Knitted tube rises past a hanging roller, and a smooth guide must keep it from bellying out toward the operator. The guide hangs from an aluminium bar 19 mm high, in a vertical hole 6.4 in diameter, and never moves.

From the bar's mid-height at that hole, the cloth needs guiding down to a point 73 mm to the left and 414 mm below. There the guide should turn away to the left, so that a rising edge can't catch its end, and finish less than 150 left and 480 below. It stays in one plane, because a clear screen hangs 6.35 mm in front of the hole's axis.

The cloth touches it lightly, 2 N at most, but rubs all day and must not be marked or stained. Yearly need: 30.

Cloth slides along this part all day, so I want a round, bright surface that can't rust or shed a coating. That means 304 stainless rod, 6.35 mm, bent cold in one plane.

The rod starts straight, fills 18.5 mm of the bar's hole and is bonded there; 0.05 mm of play suits a retaining compound. The first bend comes 18 mm below the bar's middle, clear of the hole, and leans the rod 10° to the left. At the guide point a second bend of 47° carries the end another 50 mm left and 32 mm down. Both bends have a radius of 16 mm, 2.5 diameters, so one former makes them and the cloth meets no kink.

It is slender. The tip lies 454 mm from the bar's underside. With 2 N at the tip, 2 x 454³/(3 x 193,000 x 80) = 4.0 mm of give. The gap to the screen is 6.35 - 3.175 = 3.2 mm, so from about 1.6 N the rod leans on the screen.

Cut square, the lower end would have a sharp rim that plucks the knit sliding over it. So that rim has a radius of 2 mm, polished.

The model, in build123d:

```python
"""Long feeler. z = 0 is the bar's mid-height; the hole's axis is at x = -12, y = 0, with +x to the right and -y toward the screen."""

from build123d import *

FEELER_Z = 1668
FEELER_D = 6.35
FEELERS = {"long": [(-12, 1677), (-12, 1650), (-85, 1254), (-135, 1222)], "short": [(62, 1677), (62, 1650), (25, 1308), (66, 1270)]}
FEELER_BEND = 16
FEELER_RIM = 2  # radius at the lower end, polished: the knit slides over it


def bent_rod(corners, d, r):
    with BuildLine() as path:
        FilletPolyline(*corners, radius=r)
    with BuildSketch(Plane(corners[0], z_dir=Vector(corners[1]) - Vector(corners[0]))) as section:
        Circle(d / 2)
    sweep(section.sketch, path.line)


def feeler_path(kind):
    return [(x, 0, z - FEELER_Z) for x, z in FEELERS[kind]]


with BuildPart() as rod:
    bent_rod(feeler_path("long"), FEELER_D, FEELER_BEND)
    fillet(rod.faces().sort_by(Axis.Z)[0].edges(), FEELER_RIM)

result = rod.part
```
